Grass and mud thrown up by a caster wheel must be kept from the lower swivel bearing, a sealed 6003 whose inner ring turns with the 17 mm king pin while its 44 mm housing stands still. Taking the top of the king pin's 24 mm collar as datum, the bearing's inner ring starts 4 mm above it and the housing's end face 3 mm above it; the part fills the space between collar and ring, and passes on the pin nut's clamping force and about 130 N of weight. The yearly need is 400.

The part has two jobs: a spacer that is clamped, and a disc that covers the bearing. Both are round, so one piece is turned from 6061-T6 bar, which resists wet.

The spacer is 4 mm high, with a 17.5 mm bore that slips over the king pin. Its upper boss is 22 mm across, so that it presses on the bearing's inner ring alone and never rubs on the outer one.

The disc is 44 mm across, the same as the housing, and its top lies 2.5 mm above the collar. That leaves a gap of 0.5 mm to the housing's end face: narrow enough to keep grass out, without the drag of a second rubbing seal. Wet mud can still creep through it, and is left to the bearing's own seals. The lower rim is bevelled by 1 mm in height over 2 mm of radius.

The part in FreeCAD (millimetres):

```python
"""Dirt shield. Lies between the king pin's collar and the lower bearing; its narrow gap to the housing keeps grass out."""

import FreeCAD as App
import Part
from FreeCAD import Vector

BEARINGS = {"608": (8, 22, 7), "6002": (15, 32, 9), "6003": (17, 35, 10), "6902": (15, 28, 7)}
KING_D, SWIVEL_BEARING_W = BEARINGS["6003"][::2]
SHIELD_T, SWIVEL_SPAN, SWIVEL_SPACER_D = 4, 56, 22  # the span is from bearing to bearing
SWIVEL_D = 44


def turned(profile):
    """Revolves a half section about z: corners (diameter, z)."""
    points = [Vector(d / 2, 0, z) for d, z in profile]
    face = Part.Face(Part.makePolygon(points + points[:1]))
    return face.revolve(Vector(0, 0, 0), Vector(0, 0, 1), 360)


SWIVEL_SPACER = (KING_D + 0.5, SWIVEL_SPACER_D, SWIVEL_SPAN - SWIVEL_BEARING_W)
SHIELD_PROFILE = [(SWIVEL_SPACER[0], 0), (SWIVEL_D - 4, 0), (SWIVEL_D, 1), (SWIVEL_D, SHIELD_T - 1.5), (SWIVEL_SPACER_D, SHIELD_T - 1.5), (SWIVEL_SPACER_D, SHIELD_T), (SWIVEL_SPACER[0], SHIELD_T)]

result = turned(SHIELD_PROFILE)
Part.show(result)
```
